Cables pass into a robot's wrist through a hollow steel pin and twist there as the joint turns ±130°. The pin's bare edges would cut them.

- The pin: bore 62 mm, 49 mm long, open at both ends, with a 0.5 mm chamfer at each mouth.
- Through it run a sleeve 34 mm across and two leads of 11 and 7 mm. They should lie loosely.
- At the outer end, the heads of the pin's screws leave a free circle 79 mm across. At the inner end, the space beyond the pin is 84 mm wide.
- The part must stay put while the cables rub and pull either way, and be replaceable from outside without taking out the pin.
- Dry running, with some dust.
- One per robot, 300 a year.

Acetal slides well against cable jackets without grease and is springy enough to snap in, so no screws are needed. At this number it is turned from tube.

The sleeve and the larger lead side by side take 34 + 11 = 45 mm. A 58 mm bore leaves them loose and still gives a wall of about 2 mm. Both mouths have a 1 mm chamfer, so no sharp edge meets a cable.

A collar 70 mm across and 3 thick covers the pin's outer edge and stays inside the ring of screw heads. At the other end a bead 62.9 mm across snaps out behind the pin's far edge. Going in, it is squeezed by 0.9 / 62 = 1.5 %, which acetal bears. Its leading edge is chamfered to start it. Its back edge is square, but the pin's chamfer opens the mouth to 62 + 2 × 0.5 = 63 mm, so the bead bears on that 45° slope and not on the pin's end. To slip out it must be squeezed by the same 0.9 mm. At 2800 MPa, 1.5 % is about 40 MPa; over the bead's section of 9 mm² that is 360 N round the ring, and 2π × 360 N = 2.3 kN outward. On the slope a pull must reach about as much, far more than rubbing cables give. Going in takes at least as much, so the liner is driven in with a mallet and a flat block. Collar and bead stand 49.2 mm apart over the 49 mm pin.

A worn liner is cut out from outside, and the pin stays in. The cables are first drawn out of it. Two saw cuts along its whole length, 5 mm apart, then free a strip, and the rest can close by the π × 0.9 = 2.8 mm that lets the bead back through the bore.

The model, in CadQuery:

```python
"""Support liner."""

import cadquery as cq

CHEEK_Y = (104, 129)
SUPPORT_BEARING, SUPPORT_Y = (70, 90, 10), (68, 96)  # 6814-2RS; the wrist's slim arm
SUPPORT_Z = CHEEK_Y[1] - SUPPORT_Y[1]
SUPPORT_BORE, LINER_BORE, LINER_COLLAR = 62, 58, (70, 3)  # an acetal bush lines it, and snaps behind its far edge
SUPPORT_GRIP = 6  # how much the support's screws clamp
BUSH_BEAD = (0.45, 4)
BUSH_PLAY = 0.1
LINER_SHANK = SUPPORT_GRIP + SUPPORT_Z + SUPPORT_BEARING[2] + BUSH_BEAD[1] + 0.2

length = LINER_SHANK + LINER_COLLAR[1]
bead = SUPPORT_BORE / 2 + BUSH_BEAD[0]
shank = (SUPPORT_BORE - BUSH_PLAY) / 2
collar = LINER_COLLAR[0] / 2
bore = LINER_BORE / 2
chamfer = 1

# Half section (radius, z): up the outside, then down the bore
profile = [
    (bead - chamfer, 0),
    (bead, chamfer),
    (bead, BUSH_BEAD[1]),
    (shank, BUSH_BEAD[1]),
    (shank, LINER_SHANK),
    (collar - chamfer, LINER_SHANK),
    (collar, LINER_SHANK + chamfer),
    (collar, length - chamfer),
    (collar - chamfer, length),
    (bore + chamfer, length),
    (bore, length - chamfer),
    (bore, chamfer),
    (bore + chamfer, 0),
]

result = cq.Workplane("XZ").polyline(profile).close().revolve(360, (0, 0, 0), (0, 1, 0))
```
